All cables of a mains-powered measuring instrument enter through one panel at its back. Design that panel and arrange its connectors.

- The instrument's wall has an opening 190 mm wide and 31 mm high. From its middle, M3 threads lie 104 mm to each side, 12 mm up and down.
- Mains inlet with switch and fuse: body 47.1 x 27.1 mm, flange 51.5 x 31 mm, clips made for a 1.5 mm panel.
- USB and network sockets: M22 thread, 26 mm flange, nut 25 mm across flats inside.
- Stage socket: M16 thread, 20 mm flange, nut 19 mm across flats inside.
- The panel needs a protective earth point for an M4 ring lug on its inside.
- Mains wiring lies on the instrument's left, seen from the front; the circuit boards lie on its right.
- Supply is 100–240 V, and IEC 61010-1 applies. Plugs are pushed and pulled by hand.
- 120 panels a year.

Four connectors and an earth point must share an opening only 31 mm high, so the connectors stand in one row. The panel is a flat laser-cut sheet of stainless steel 304. It needs no paint, so the earth lug meets bare metal.

The inlet's clips fix the thickness at 1.5 mm. The sheet measures 224 x 40 mm and overlaps the opening by 17 mm at each end, where the four screws pass, and by 4.5 mm above and below.

From the middle, the inlet sits 62 mm to the left, beside the mains wiring. USB is at 0, network at 38 and the stage socket at 75 mm to the right. An M22 nut measures 25 / cos 30° = 28.9 mm over its corners. It therefore clears the opening's edges by 1 mm, and the two data nuts stay 38 − 28.9 = 9 mm apart.

The earth stud's 4 mm hole lies between inlet and USB, 26 mm left and 9 mm below the middle, on the side of the mains wiring. The stud is pressed in from outside, its head flush. It must be a clinch stud of hardened stainless steel, made for stainless sheet: ordinary ones are too soft to bite into 304, and could work loose under the earth nut.

The model, in CadQuery:

```python
"""Connector panel. Lies flat, its outside up: +x is the instrument's right, seen from the front, and +y points down"""

import cadquery as cq

CLEARANCE = {2: 2.4, 2.5: 2.9, 3: 3.4, 4: 4.5, 5: 5.5, 6: 6.6, 8: 9}
PANEL_HALF = 112
PANEL_H = 40
PANEL_T = 1.5
PANEL_SCREWS = (104, 12)
INLET_X, USB_X, LAN_X, STAGE_SOCKET_X, PANEL_STUD_SPOT = -62, 0, 38, 75, (-26, 9)

# IEC 60320 C14 inlet with switch and fuse
inlet = (
    cq.Workplane("XY", origin=(INLET_X, 0, 0))
    .rect(47.5, 27.5)
    .extrude(PANEL_T)
    .edges("|Z")
    .fillet(1.5)
)

panel = (
    cq.Workplane("XY")
    .rect(2 * PANEL_HALF, PANEL_H)
    .extrude(PANEL_T)
    .edges("|Z")
    .fillet(3)
    .cut(inlet)
    .faces(">Z")
    .workplane(origin=(0, 0, PANEL_T))
    .rarray(2 * PANEL_SCREWS[0], 2 * PANEL_SCREWS[1], 2, 2)
    .hole(CLEARANCE[3])
    .pushPoints([(USB_X, 0), (LAN_X, 0)])
    .hole(22.2)
    .pushPoints([(STAGE_SOCKET_X, 0)])
    .hole(16.2)
    .pushPoints([PANEL_STUD_SPOT])
    .hole(4)
)

result = panel
```
